- Keeps a 305 g table-top device for children from sliding when a finger presses its front with 1.2 N.
- One sits at each corner of a 70 mm square; 40,000 a year.
- Datum: the foot's axis and the underside of the device's ABS floor.
- Floor: 2.2 mm thick, with a 5.5 mm hole through it and a recess 9 mm across and 0.8 deep below.
- Above the floor, 2 mm is free in height and 6 mm to the nearest wall.
- Load: up to about 31 N down, when a child leans on the device off its middle.
- Small children must not be able to pick it off.
- Used on indoor tables, some of them smooth.

A glued pad can be peeled off by a child, and 40,000 of them would have to be placed by hand. So the foot is TPE, shot straight onto the finished floor. It bonds to the ABS and also locks like a rivet: a 5.5 mm neck fills the hole, and a 10 mm head lies inside. To pull it out, that head would have to squeeze through a hole little more than half its width.

The pad fills the recess and stands 0.6 mm below the floor, so most of its 1.4 mm thickness is backed at the sides. With a 0.5 mm edge radius, 8 mm of it touches the table. A leaning child presses it with at most 31 / 50 = 0.62 MPa.

Holding still against 1.2 N needs a friction of 1.2 / 3.0 = 0.40. A slippery table may give less, so this is to be tested.

The part in FreeCAD (millimetres):

```python
"""Foot. z = 0 is the ceiling of the recess, 0.8 above the underside of the floor."""

import FreeCAD as App
import Part
from FreeCAD import Vector

PLAY = 0.3  # a side, by which the head narrows toward its top
SEAM = 2.2  # thickness of the ABS floor
FOOT_D = 9
FOOT_T = 1.4
FOOT_R = 0.5
FOOT_SUNK = 0.8
FOOT_NECK_D = 5.5
FOOT_HEAD_D = 10
FOOT_HEAD_H = 1.4

# Moulded onto the base and through it: it bonds to the ABS, and its head lies inside like a rivet's
neck = SEAM - FOOT_SUNK
foot = Part.makeCylinder(FOOT_D / 2, FOOT_T, Vector(0, 0, -FOOT_T))
foot = foot.makeFillet(FOOT_R, [e for e in foot.Edges if e.BoundBox.ZMax < -FOOT_T / 2])
foot = foot.multiFuse([
    Part.makeCylinder(FOOT_NECK_D / 2, neck),
    Part.makeCone(FOOT_HEAD_D / 2, FOOT_HEAD_D / 2 - PLAY, FOOT_HEAD_H, Vector(0, 0, neck)),
]).removeSplitter()

result = foot
Part.show(result)
```
